- Plugs the hole for an accessory probe stand in an instrument's top while the stand isn't used.
- Hole: 8 mm across, 9 mm deep, blind, in hard plastic. Its mouth lies in a flat round face 15 mm across.
- Users take it out by hand, without a tool, and push it back many times.
- It must stay in when the instrument is wiped or turned over, and keep drips out.
- Detergent and alcohol; a warm surface, below 60 °C.
- 5,000 a year.

Sealing and repeated pulling ask for an elastic plug. EPDM stands up to detergent and alcohol, and a small solid shape like this is compression moulded.

A plain oversize stem would grip along its whole length and be hard to pull. So the stem is 7.8 mm, a loose fit, and only two narrow rings of 8.3 mm touch the wall, squeezed by 0.15 mm a side. Their lower flanks are conical and lead them in. A 4 mm core up the stem lets it give and keeps the rubber even in thickness. The stem is 6 mm long and chamfered, so it never reaches the floor of the hole.

The blind hole can trap air. An unbroken lower ring would close it 4.5 mm before the head is down, squeeze about 460 mm³ of air into 235 mm³ and push the cap back out with about 5 N; rings wet with detergent may not hold that. So a slot 1 mm wide and 0.5 mm deep runs from the stem's end up across the lower ring, and the upper ring sits right under the head. Only the last 0.9 mm traps air, the push is about 1 N, and the upper ring keeps drips out.

The head is 12 mm across and 2.2 mm high, with a rounded top that a cloth slides over. It covers the mouth and stays inside the flat face. A notch 5 mm wide and 0.7 mm high under its edge takes a fingernail.

CAD program (CadQuery, mm):

```python
"""Cap."""

import cadquery as cq

CAP_D = 12
CAP_H = 2.2
SOCKET_D = 8
CAP_SQUEEZE = 0.15

cap = (
    cq.Workplane("XZ")
    .polyline([(0, 0), (CAP_D / 2, 0), (CAP_D / 2 - 0.2, CAP_H), (0, CAP_H)])
    .close()
    .revolve(360, (0, 0, 0), (0, 1, 0))
    .faces(">Z")
    .edges()
    .fillet(1.2)
)

# notch for a fingernail
notch = cq.Workplane("XY", origin=(0, CAP_D / 2, 0)).rect(5, 3).extrude(0.7)
cap = cap.cut(notch)

stem = (
    cq.Workplane("XY")
    .circle(SOCKET_D / 2 - 0.1)
    .extrude(-6)
    .faces("<Z")
    .edges()
    .chamfer(0.6)
)
cap = cap.union(stem)

for z in (-0.6, -4.2):  # only these two rings are squeezed in the socket; the upper one seals it
    ring = (
        cq.Workplane("XZ")
        .polyline(
            [
                (0, z - 0.7),
                (SOCKET_D / 2 - 0.2, z - 0.7),
                (SOCKET_D / 2 + CAP_SQUEEZE, z),
                (SOCKET_D / 2 + CAP_SQUEEZE, z + 0.6),
                (0, z + 0.6),
            ]
        )
        .close()
        .revolve(360, (0, 0, 0), (0, 1, 0))
    )
    cap = cap.union(ring)

# slot that lets the socket's air out past the lower ring
slot = (
    cq.Workplane("XY", origin=(0, SOCKET_D / 2 + CAP_SQUEEZE, -6))
    .rect(1, 1)
    .extrude(2.8)
)
cap = cap.cut(slot)

bore = cq.Workplane("XY").circle(2).extrude(-6)
result = cap.cut(bore)
```
